- This part ties the base of a hydraulic cylinder to a pin on a compact loader. All distances start at the pin's centre.
- Pin: 3/4 in (19.05 mm), square to the cylinder's axis.
- Two frame plates, 32 mm apart, flank the part until 110 mm towards the cylinder.
- Behind the pin there is a clear radius of 30 mm for swinging.
- Cylinder's base cap: S355, flat face at 127 mm, 45.3 mm across, with a central socket 22 mm across and 4 mm deep.
- Load along the axis: 23.6 kN push and 15.7 kN pull; in surges 35.3 and 23.6 kN.
- The pin turns a little in the part, about 50 times a day, in mud and grit.
- No money for dies. 2,000 are needed a year.

With no dies, a sawn S355 bar is the direct answer, and it welds to the cap. At 30 mm thick it has 1 mm a side between the plates.

The pin hole is reamed to 19.5 mm, which gives 0.45 mm of clearance. A 32 mm width leaves 6.25 mm of steel each side of it: a 23.6 kN surge on 375 mm² is 63 MPa. The bar ends 21 mm behind the pin, so its square corners swing at 26.4 mm, inside the 30 mm allowed. At 50 small movements a day I leave the hole without a bush; the push bears on it with about 43 MPa.

At the cap, a turned pilot 21.9 mm across and 4 mm long centres the bar. Round it a 45 degree groove runs out to the corners, so weld can fill the whole section outside the pilot. That is 583 mm², or 40 MPa in a surge pull.

CAD program (CadQuery, mm):

```python
"""Tang. z = 0 is the bar's end behind the pin; the pin's centre is at z = 21, and the cylinder lies toward +z."""

from math import hypot
import cadquery as cq

EDGE = 0.5  # broken edges
PLAY = 0.1
TANG_SOCKET_D, TANG_SOCKET_L = 22, 4
TANG_L, TANG_W, TANG_T = 148, 32, 30
TANG_HOLE = 19.5  # for a 3/4 in pin
TANG_END = 21  # hole centre to end
TANG_PILOT = TANG_SOCKET_D - PLAY
TANG_DIAGONAL = hypot(TANG_W, TANG_T)
TANG_BEVEL = (TANG_DIAGONAL - TANG_PILOT) / 2


def tang_groove():
    """The weld groove round the tang's pilot, deepest at the bar's corners."""
    rim = TANG_DIAGONAL + 2 * EDGE
    return (
        cq.Workplane("XZ")
        .polyline([
            (TANG_PILOT / 2, TANG_L),
            (rim / 2, TANG_L),
            (rim / 2, TANG_L - TANG_BEVEL - EDGE),
        ])
        .close()
        .revolve(360, (0, 0, 0), (0, 1, 0))
    )


pin_hole = (
    cq.Workplane("XZ", origin=(0, 0, TANG_END))
    .circle(TANG_HOLE / 2)
    .extrude(TANG_T, both=True)
)
pilot = (
    cq.Workplane("XY", origin=(0, 0, TANG_L))
    .circle(TANG_PILOT / 2)
    .extrude(TANG_SOCKET_L)
    .faces(">Z").edges().chamfer(EDGE)
)

tang = (
    cq.Workplane("XY")
    .box(TANG_W, TANG_T, TANG_L, centered=(True, True, False))
    .cut(pin_hole)
    .faces("<Y or >Y").edges("%CIRCLE").chamfer(EDGE)
    .union(pilot)
    .cut(tang_groove())
)

result = tang
```
